Inside a steel cabinet, an upright plate with the electrics hangs on two of these, one near each side edge. The loaded plate weighs about 12 kg, so each takes 60 N.

Measure up and down from mid-height. The cabinet offers two horizontal rails, 40 mm square, with their centres at +315 and -315; the part lies against their inner faces. The plate lies flat on it, held by M5 screws at +265 and -265 that reach 8 mm past the plate's back. There is free space behind.

One of the two also takes the frame's earth: a ring lug 9 mm wide under an M4 screw. It must stay reachable with the plate in place, between the plate's lower edge at -280 and the lower rail's top at -295. Make both parts the same. 300 a year.

A flat bar is enough, because the 60 N hangs along it and hardly bends it. It is laser cut from 5 mm S235, then drilled and tapped, welded to the rails and powder coated with the frame.

The length is 630 mm, so each end reaches the middle of its rail and has 20 mm to be welded on. The thickness comes from the thread: 5 mm gives an M5 screw six turns, with no nut to hold behind the plate. The width of 24 leaves 9.5 mm of steel either side of the hole.

The M4 earth hole is at -288. There the lug clears the plate's edge by 3.5 mm and the rail by 2.5 mm. It is masked in coating so that the lug meets bare steel. Both bars carry the hole, so either fits either side.

The part in FreeCAD (millimetres):

```python
"""Plate bar."""

import FreeCAD as App
import Part
from FreeCAD import Vector

DOWN = Vector(0, 0, -1)


def pair(half, middle=0):
    return (middle - half, middle + half)


TUBE = 40
FRAME_Z0, FRAME_Z1 = 85, 755
OPENING_H = FRAME_Z1 - FRAME_Z0 - 2 * TUBE
PLATE_BAR_T = 5
PLATE_SCREWS = (pair(236), pair(265))
FRAME_EARTH = -288


def holes(piece, points, out, d, depth):
    return piece.cut([Part.makeCylinder(d / 2, depth, Vector(*p), -out) for p in points])


def slab(w, h, radius, z):
    """A rounded rectangle between two heights over the plane."""
    box = Part.makeBox(w, h, z[1] - z[0], Vector(-w / 2, -h / 2, z[0]))
    upright = [e for e in box.Edges if e.BoundBox.ZLength > (z[1] - z[0]) / 2]
    return box.makeFillet(radius, upright)


piece = slab(24, OPENING_H + TUBE, 1, (0, PLATE_BAR_T))
piece = holes(piece, [(0, y, 0) for y in PLATE_SCREWS[1]], DOWN, 5, PLATE_BAR_T)
piece = holes(piece, [(0, FRAME_EARTH, 0)], DOWN, 4, PLATE_BAR_T)  # the frame's earth, kept free of paint

result = piece
Part.show(result)
```
